The thumb of a robot hand swings on a small servo, and this part joins the two; 80 are needed a year. The servo's shaft runs along x from a shoulder of 8 mm diameter at x = 0: it is 5 mm in diameter and 6.5 mm long, has a flat 1.8 mm from its centre on the +z side and an M2 thread in its end, and gives 1 N m at peak. The thumb's foot, 12 mm wide, lies on a plane through (4, 7) at 50 degrees to the shaft, with M2 threads 10 and 22 mm up that slope, and the thumb's tip, 140 mm up the slope, can press with 20 N square to it.

The shaft's flat decides the material. With 1 N m on a flat 3.5 mm wide and 6.5 mm long, the edge pressure is about 150 MPa, which 7075 bears with room to spare. The hole is broached to the shaft's outline with 0.01 mm of play, since a set screw on so small a flat would work loose.

The hub is 7 mm long, half a millimetre more than the shaft. A screw and a large washer, 6 mm across, in the shaft's end therefore pull it against the shoulder and leave no end play. A plain M2 washer will not do: at 5 mm it is no wider than the bore.

From the hub a seat of 4 mm rises at 50 degrees, 12 mm wide like the thumb's foot and 30 mm long, with two clearance holes for M2. At the first hole, 20 N × 130 mm on 26 mm³ make 100 MPa. All of it is milled in one outline from a block, with 3.2 mm radii in the inner corners.

CAD program (CadQuery, mm):

```python
"""Thumb carrier. Its hub is broached to the servo's shaft, and screwed against the shaft's shoulder."""

import math
import cadquery as cq

CLEAR = {2: 2.4, 2.5: 2.9, 3: 3.4, 4: 4.5, 5: 5.5, 6: 6.6, 8: 9}
FINE = 0.01
BASE_SCREWS = [(-48, 0), (-36, 0)]
THUMB_SPREAD = 50
THUMB_SEAT = (4, 7)
THUMB_HUB = 7
THUMB_SHAFT = (5, 1.8, 6.5)


def polar(r, angle, about=(0, 0)):
    return about[0] + r * math.cos(math.radians(angle)), about[1] + r * math.sin(math.radians(angle))


def flatted(plane, play=0):
    """The section of the thumb servo's shaft."""
    d, flat, _ = THUMB_SHAFT
    r, v = d / 2 + play, flat + play
    u = math.sqrt(r**2 - v**2)
    return cq.Workplane(plane).moveTo(-u, v).threePointArc((0, -r), (u, v)).close()


def thumb_screws():
    """The face under the thumb's knuckle, with the screws' places on it."""
    face = cq.Plane(
        origin=(*polar(4, THUMB_SPREAD - 90, THUMB_SEAT), 0),
        xDir=(*polar(1, THUMB_SPREAD), 0),
        normal=(*polar(1, THUMB_SPREAD - 90), 0),
    )
    return cq.Workplane(face).pushPoints([(58 + x, y) for x, y in BASE_SCREWS])


holes = True

end, root = polar(28, THUMB_SPREAD, THUMB_SEAT), polar(4, THUMB_SPREAD - 90, THUMB_SEAT)
corner = root[1] + (THUMB_HUB - root[0]) * math.tan(math.radians(THUMB_SPREAD))
heel = polar(-2, THUMB_SPREAD, THUMB_SEAT)

carrier = (
    cq.Workplane("XY")
    .workplane(offset=-6)
    .polyline([
        (0, -6),
        (THUMB_HUB, -6),
        (THUMB_HUB, corner),
        polar(4, THUMB_SPREAD - 90, end),
        end,
        heel,
        (0, 5.5),
    ])
    .close()
    .extrude(12)
    .edges("|Z")
    .edges(
        cq.selectors.NearestToPointSelector((THUMB_HUB, corner, 0))
        + cq.selectors.NearestToPointSelector((*heel, 0))
    )
    .fillet(3.2)
)
if holes:
    carrier = carrier.cut(flatted("YZ", FINE).extrude(THUMB_HUB))
    carrier = carrier.cut(thumb_screws().circle(CLEAR[2] / 2).extrude(-4))

result = carrier
```
